Each finger of a rented therapy glove is held by a cloth band, 12 mm wide and 1 mm thick. One end of the band is sewn round a buckle; the other is drawn through it, turned back and closed on itself, several times a day and often by a helper in a hurry. The band pulls with up to 8.5 N. The buckle lies against the lower corner of the finger, is washed together with the band, and is needed 20,000 times a year.

A plain loop of wire does the job with no tool beyond a wire bender. The wire is stainless 304, 1.4 mm thick, so it stands washing.

The two long bars are 4.6 mm apart between centres, which leaves 3.2 mm of opening. Each bar has one layer of cloth on its inner side, so 1.2 mm stays free for threading. Inside, the loop is 14.2 mm long and gives the band 1.1 mm at each edge.

The wire's ends meet in the middle of a short side, where no cloth rubs on them. That joint is not closed, so the other short side takes the whole pull: 8.5 N × 7.8 mm = 66 N mm, or about 250 N/mm² in the wire, which hard-drawn 304 carries. The corners are bent to a radius of 1.6 mm. Tumbling takes the burrs off the cut ends, and the loop is then blackened.

The part in FreeCAD (millimetres):

```python
"""Finger buckle."""

import FreeCAD as App
import Part
from FreeCAD import Vector

BANDS = {"finger": (5.8, 12, 26, 6.5), "thumb": (7.5, 17, 8, 3.2)}  # inside radius, width, kink at the last knuckle, gap behind the kink
BUCKLE_WIRE = 1.4
BUCKLE_BARS = 4.6
BUCKLE_R = 1.6


def buckle_length(kind):
    return BANDS[kind][1] + BUCKLE_WIRE + 2.2


def fillet_polyline(points, radius):
    edges = []
    start = points[0]
    for before, corner, after in zip(points, points[1:], points[2:]):
        a = corner + (before - corner).normalize() * radius
        b = corner + (after - corner).normalize() * radius
        centre = a + b - corner
        middle = centre + (corner - centre).normalize() * radius
        edges.append(Part.LineSegment(start, a).toShape())
        edges.append(Part.Arc(a, middle, b).toShape())
        start = b
    edges.append(Part.LineSegment(start, points[-1]).toShape())
    return Part.Wire(edges)


kind = "finger"

length = buckle_length(kind)
corners = [Vector(sx * BUCKLE_BARS / 2, sy * length / 2, 0) for sx, sy in ((1, -1), (1, 1), (-1, 1), (-1, -1))]
path = fillet_polyline([Vector(0, -length / 2, 0), *corners, Vector(-0.1, -length / 2, 0)], BUCKLE_R)
profile = Part.Wire(Part.makeCircle(BUCKLE_WIRE / 2, Vector(0, -length / 2, 0), Vector(1, 0, 0)))
loop = path.makePipeShell([profile], True, False)

result = loop
Part.show(result)
```
